Tube holder of a dry bath; it passes heat from a plate below into the tubes. Datum: middle of its underside, z up.

- Fifteen 1.5 ml tubes: body 10.8 across, rim 13, 39 long, the lowest 18 tapering to 4.2, the tip's edge rounded to a 2.3 radius. Rims stand at least 6 proud for the fingers. Each is pressed in with up to 20 N.
- Stands on a flat plate, 77×47, with M3 threads at (−24,7.75) and (24,−7.75), 7.3 deep, the first 0.8 funnelled.
- Drops into a plastic bay, 77.8×47.8 at z 0 and 80.6×50.6 at z 34, where its top lies flush. Little heat should reach the bay's wall.
- Lifted out by a 2 mm rod with 4 mm of M2 thread.
- Stores at most 20 kJ from 20 to 100 °C.
- Washed, and autoclaved at 121 °C.
- 3,000 needed each year.

Conduction, low mass and autoclaving point to aluminium; 6061 mills and anodises well. Deep wells at this volume are milled from bar, without a casting die.

Wells at 16 x 15.5 mm leave at least 2.5 mm between rims. Each is 11 mm across and 31 mm deep and ends in the tube's own cone, which bears with the rounded tip still 0.3 mm clear of the drilled floor. Rims stand 8.5 mm proud.

The body is 77 x 47 mm, which leaves 1.0 mm outside the end wells. Only a 2 mm brim is wider, 79 x 49 mm, so below it air parts the block from the bay. A 0.8 mm chamfer at the foot helps it in.

The screws sit between wells, in 6 mm bores with seats 7 mm up. An M3 x 12 then grips 4.2 mm of thread. The rod's hole has 4 mm of plain guide above its M2 thread, to take side loads.

At about 0.25 kg it stores 0.25 x 900 x 80 = 18 kJ.

The model, in FreeCAD:

```python
"""Block."""

import math
import FreeCAD as App
import Part
from FreeCAD import Vector

BLOCK, BLOCK_H = (79, 49, 2), 34
WAIST, BRIM_H, FOOT_CHAMFER = (77, 47, 1), 2, 0.8  # under its brim the block stands back from the bay's wall
TUBE_R = 5.4
TUBE_TIP_R = 2.1
TUBE_CONE_L = 18
WELL_GRID, WELL_D, WELL_DEPTH, LEAD_IN = (16, 15.5, 5, 3), 11, 31, 0.5
TUBE_DEPTH, TIP_STEPS, DRILL_POINT = WELL_DEPTH - 0.5, (5.9, 5.3), 140  # the tube's cone bears before its tip
BLOCK_SCREWS = [(s * 1.5 * WELL_GRID[0], -s * WELL_GRID[1] / 2) for s in (-1, 1)]
SCREW_BORE, SCREW_SEAT = 6, 7
LIFTER_AT = (-WELL_GRID[0] / 2, 0)
LIFTER_D = 2
LIFTER_THREAD = 4
GUIDE_D = 2.05
GUIDE_L = 4
LIFTER_DEPTH = GUIDE_L + LIFTER_THREAD
M3_CLEAR = 3.4


def prism(size, z0, z1):
    """A rounded prism from z0 to z1."""
    length, width, radius = size
    box = Part.makeBox(length, width, z1 - z0, Vector(-length / 2, -width / 2, z0))
    uprights = [e for e in box.Edges if abs(e.CenterOfMass.z - (z0 + z1) / 2) < 1e-4]
    return box.makeFillet(radius, uprights)


def cone_depth(d):
    """How far down a well the seated tube's cone is d across."""
    return TUBE_DEPTH - TUBE_CONE_L * (d / 2 - TUBE_TIP_R) / (TUBE_R - TUBE_TIP_R)


def point(d):
    return d / 2 / math.tan(math.radians(DRILL_POINT / 2))


def hole(at, d, depth):
    """A cutter for a flat-bottomed hole from the top of the block."""
    return Part.makeCylinder(d / 2, depth, Vector(at[0], at[1], BLOCK_H - depth))


wide, narrow = TIP_STEPS
side = [(0, 0), (WELL_D + 2 * LEAD_IN, 0), (WELL_D, LEAD_IN), (WELL_D, cone_depth(WELL_D)), (wide, cone_depth(wide))]
tip = [(wide, cone_depth(narrow) - point(wide - narrow)), (narrow, cone_depth(narrow)),
       (narrow, WELL_DEPTH - point(narrow)), (0, WELL_DEPTH)]
profile = [Vector(d / 2, 0, -depth) for d, depth in side + tip]
well = Part.Face(Part.makePolygon(profile + profile[:1])).revolve(Vector(0, 0, 0), Vector(0, 0, 1), 360)

waist = prism(WAIST, 0, BLOCK_H - BRIM_H)
waist = waist.makeChamfer(FOOT_CHAMFER, [e for e in waist.Edges if abs(e.CenterOfMass.z) < 1e-4])
block = waist.fuse(prism(BLOCK, BLOCK_H - BRIM_H, BLOCK_H)).removeSplitter()

dx, dy, nx, ny = WELL_GRID
for i in range(nx):
    for j in range(ny):
        block = block.cut(well.translated(Vector((i - (nx - 1) / 2) * dx, (j - (ny - 1) / 2) * dy, BLOCK_H)))
for at in BLOCK_SCREWS:
    block = block.cut(hole(at, SCREW_BORE, BLOCK_H - SCREW_SEAT))
    block = block.cut(hole(at, M3_CLEAR, BLOCK_H))
# M2
block = block.cut(hole(LIFTER_AT, GUIDE_D, GUIDE_L))
block = block.cut(hole(LIFTER_AT, LIFTER_D, LIFTER_DEPTH + 0.6))
block = block.cut(hole(LIFTER_AT, 1.6, LIFTER_DEPTH + 2.5))

result = block.removeSplitter()
Part.show(result)
```
